Design the body of a small three-jaw scroll chuck, 600 a year. Heights are from the plane just in front of the scroll ring, positive toward the work.

- Spindle nose: seat at -22, register 14.98 x 4 mm, then M14 x 1, its tip at -2.5.
- Scroll ring: 28 mm bore, from -11 to -0.1, turned by hand. Behind it come a 2 mm washer, sunk into a recess 1 mm deep in the ring's back, and a DIN 471 circlip, 28 x 1.5, whose front face belongs at -12.1, which leaves the ring 0.2 mm of end play, 0.1 mm each way.
- Three jaws at 120°, 9.95 mm wide, with side grooves from 3.285 to 9.315 that leave a 4.3 mm neck. Their teeth reach down to -2.2 and slide in to the centre. Jaws 1, 2 and 3 run clockwise seen from the front, and users must be able to tell their places.

A 5 mm bar holds the body against 10 N m. Each jaw grips with about 750 N, up to 26 mm high. Stay within the ring's 68 mm diameter. Chips and dust are normal.

Ring, nose and jaws must share one axis, so the 27.97 mm hub, the 15 mm register and the M14 x 1 thread are turned in one chucking. The steel is 42CrMo4, bought at about 30 HRC, which resists wear in the ways and needs no hardening that could distort them.

The disc is 61.5 x 12 mm. Each way is 10 mm wide and narrows to 5.5 mm from 3.3 to 9.3 mm, which leaves two tongues, 6 mm high, for the jaws' grooves. The tongues take the tipping load when a jaw grips high up. The ways run down to -2.6 mm, into the hub, so the teeth pass with 0.4 mm to spare.

The circlip groove is 26.6 mm across and 1.6 mm wide. Three 5 mm bar holes, 12 mm deep, lie between the ways, where the disc is solid. One, two or three drilled dots number the ways. The 13 mm bore runs out through the front, so thin stock can enter.

CAD program (build123d, mm):

```python
"""Chuck body."""

from math import cos, radians, sin, tan
from build123d import *

PITCH = {3: 0.5, 4: 0.7, 5: 0.8, 14: 1.0}
CARBIDE_POINT, HSS_POINT = 140, 118
EDGE = 0.5  # lead-in on bores and shaft ends
NOSE_D = 14
REGISTER_D = 15
REGISTER_L = 4
BODY_D, BODY_T, BODY_EDGE, HUB_D, HUB_L, HUB_EDGE = 61.5, 12, 0.8, 28, 22, 0.8
HUB_PLAY, CHUCK_TAP, END_PLAY = 0.03, 22, 0.1
JAWS, WAY_W, WAY_NECK, TONGUE_FROM, TONGUE_TO = 3, 10, 5.5, 3.3, 9.3
BAR_D = 5
BODY_BAR_SINK = 6.5
BODY_BAR_Z = 6
BODY_BAR_DEPTH = 12
RING_L = 11
RECESS_DEPTH = 1
WASHER_T = 2
CLIP_GROOVE_D = 26.6
CLIP_GROOVE_W = 1.6
CLIP_T = 1.5
DOT_D, DOT_PITCH, DOT_R, DOT_BESIDE = 1.2, 2.2, 27, 7.5  # one, two or three dots number each jaw and its way
WAY_FLOOR = -2.6  # the ways go on through the hub, under the jaws' teeth
WASHER_Z = -RING_L + RECESS_DEPTH - END_PLAY - WASHER_T
DOWN = (Align.CENTER, Align.CENTER, Align.MAX)


def polar(r, angle, centre=(0, 0)):
    return centre[0] + r * cos(radians(angle)), centre[1] + r * sin(radians(angle))


def radial(r, angle, z):
    """A plane at radius r that looks away from the Z axis."""
    return Plane((*polar(r, angle), z), x_dir=(0, 0, 1), z_dir=(*polar(1, angle), 0))


def half_section(points):
    """A sketch of (radius, z) corners, to revolve about Z."""
    with BuildSketch(Plane.XZ) as section:
        with BuildLine():
            Polyline(*points, close=True)
        make_face()
    return section.sketch


def point_depth(d, point=CARBIDE_POINT):
    return d / 2 / tan(radians(point / 2))


def blind_hole(d, depth, sink, drill_d=None, drill_depth=None, point=CARBIDE_POINT):
    """A countersunk blind hole along -Z, to subtract; a tapped one goes on at its drill's size."""
    drill_d, drill_depth = drill_d or d, drill_depth or depth
    deeper = [(drill_d / 2, -depth), (drill_d / 2, -drill_depth)] if drill_depth > depth else []
    with BuildPart() as hole:
        revolve(half_section([(0, 0), (sink / 2, 0), (d / 2, (d - sink) / 2), (d / 2, -depth), *deeper, (0, -drill_depth - point_depth(drill_d, point))]), Axis.Z)
    return hole.part


JAW_ANGLES = [-k * 360 / JAWS for k in range(JAWS)]  # jaws 1, 2 and 3, as the spiral's start meets them when the ring closes
BODY_BAR_ANGLES = [angle + 180 / JAWS for angle in JAW_ANGLES]
CHUCK_BORE = NOSE_D - PITCH[NOSE_D]
WAY_DOTS = [tuple(Vector(DOT_R - k * DOT_PITCH, DOT_BESIDE).rotate(Axis.Z, angle))[:2] for n, angle in enumerate(JAW_ANGLES) for k in range(n + 1)]


def dot():
    """The mark of a 90 degree spot drill, along -Z, to subtract."""
    with BuildPart() as mark:
        Cone(0, DOT_D / 2, DOT_D / 2, align=DOWN)
    return mark.part


r, hub, bore, back = BODY_D / 2, (HUB_D - HUB_PLAY) / 2, CHUCK_BORE / 2, -HUB_L
groove, seat = WASHER_Z - CLIP_T, back + REGISTER_L + EDGE
bar_hole, mark = blind_hole(BAR_D, BODY_BAR_DEPTH, BODY_BAR_SINK, point=HSS_POINT), dot()
with BuildPart() as body:
    revolve(half_section([(REGISTER_D / 2 + EDGE, back), (hub - HUB_EDGE, back), (hub, back + HUB_EDGE),
                          (hub, groove), (CLIP_GROOVE_D / 2, groove), (CLIP_GROOVE_D / 2, groove + CLIP_GROOVE_W), (hub, groove + CLIP_GROOVE_W),
                          (hub, 0), (r - BODY_EDGE, 0), (r, BODY_EDGE), (r, BODY_T - BODY_EDGE), (r - BODY_EDGE, BODY_T), (bore + EDGE, BODY_T), (bore, BODY_T - EDGE),
                          (bore, back + CHUCK_TAP), (NOSE_D / 2, back + CHUCK_TAP), (NOSE_D / 2, seat), (REGISTER_D / 2, seat), (REGISTER_D / 2, back + EDGE)]), Axis.Z)
    for width, low, high in ((WAY_W, WAY_FLOOR, TONGUE_FROM), (WAY_NECK, TONGUE_FROM, TONGUE_TO), (WAY_W, TONGUE_TO, BODY_T)):
        with BuildSketch(Plane.XY.offset(low)):
            with PolarLocations(r / 2, JAWS):
                Rectangle(r, width)
        extrude(amount=high - low, mode=Mode.SUBTRACT)
    with Locations(*[radial(r, angle, BODY_BAR_Z) for angle in BODY_BAR_ANGLES]):
        add(bar_hole, mode=Mode.SUBTRACT)
    with Locations(*[(x, y, BODY_T) for x, y in WAY_DOTS]):
        add(mark, mode=Mode.SUBTRACT)

result = body.part
```
